Grooved track rollers guide the moving parts of a cutting machine, and each fixed one needs a bush to stand on. The roller has a 12 mm bore and is 16 mm wide; its inner ring is 18 mm across, and everything outside that turns. Its mid-plane must lie 21 mm from the flat mounting face. An M8 screw passes through into a thread in that face, and under its head a thick washer must clamp the inner ring. If the machine jams, the roller is pushed sideways with 3,400 N, and with up to 2,900 N along its axis at the groove, 20.65 mm out. We make 800 a year.

Half the roller's width is 8 mm, so the bush needs a shoulder 13 mm above the mounting face to bring the mid-plane to 21. The foot is 20 mm across for a steady stand. Its top edge is bevelled by 2 mm down to 16 mm, so that it touches only the inner ring and never the turning part.

The journal is 11.98 mm, an easy slide in the bore. It ends 0.5 mm short of the ring's far face; without that gap the washer would land on the bush and leave the roller loose.

In a jam the journal's root sees 3,400 N x 8 mm over 133 mm³, about 205 MPa. Drawn 11SMnPb30 stands that. The axial push tips the roller with a further 60 N m, which the screw's clamp must hold. At the foot it has more to hold: there the sideways push tips the bush with 3,400 N x 21 mm, or 71 N m, which makes up to 131 N m in all. On the foot's 9.5 mm bearing radius that takes at least 13.8 kN, and 16.7 kN with the axial push, about all that an M8 screw of class 8.8 gives. That leaves no reserve, so the screw must be of class 10.9, which gives about 24 kN. Both joints need a test. Journal, shoulder and the 8.1 mm hole are cut in one chucking, so they run true to each other. It is blackened.

The part in CadQuery (millimetres):

```python
"""Roller bush. Stands the roller off its mounting face; the journal ends short of the inner ring's far face, so that the thick washer clamps the ring"""

import cadquery as cq

LEAD_IN = 0.5
SLIP = 0.02
ROLLER_W = 16
ROLLER_BORE = 12
BUSH_D = 20
BUSH_H = 13
BUSH_HOLE = 8.1

j, top, c = (ROLLER_BORE - SLIP) / 2, BUSH_H + ROLLER_W - 0.5, LEAD_IN

bush = (
    cq.Workplane("XZ")
    .polyline([(0, 0), (BUSH_D / 2 - c, 0), (BUSH_D / 2, c), (BUSH_D / 2, BUSH_H - 2), (BUSH_D / 2 - 2, BUSH_H), (j, BUSH_H), (j, top - c), (j - c, top), (0, top)])
    .close()
    .revolve(360, (0, 0, 0), (0, 1, 0))
    .cut(cq.Workplane("XY").circle(BUSH_HOLE / 2).extrude(top))
)

result = bush
```
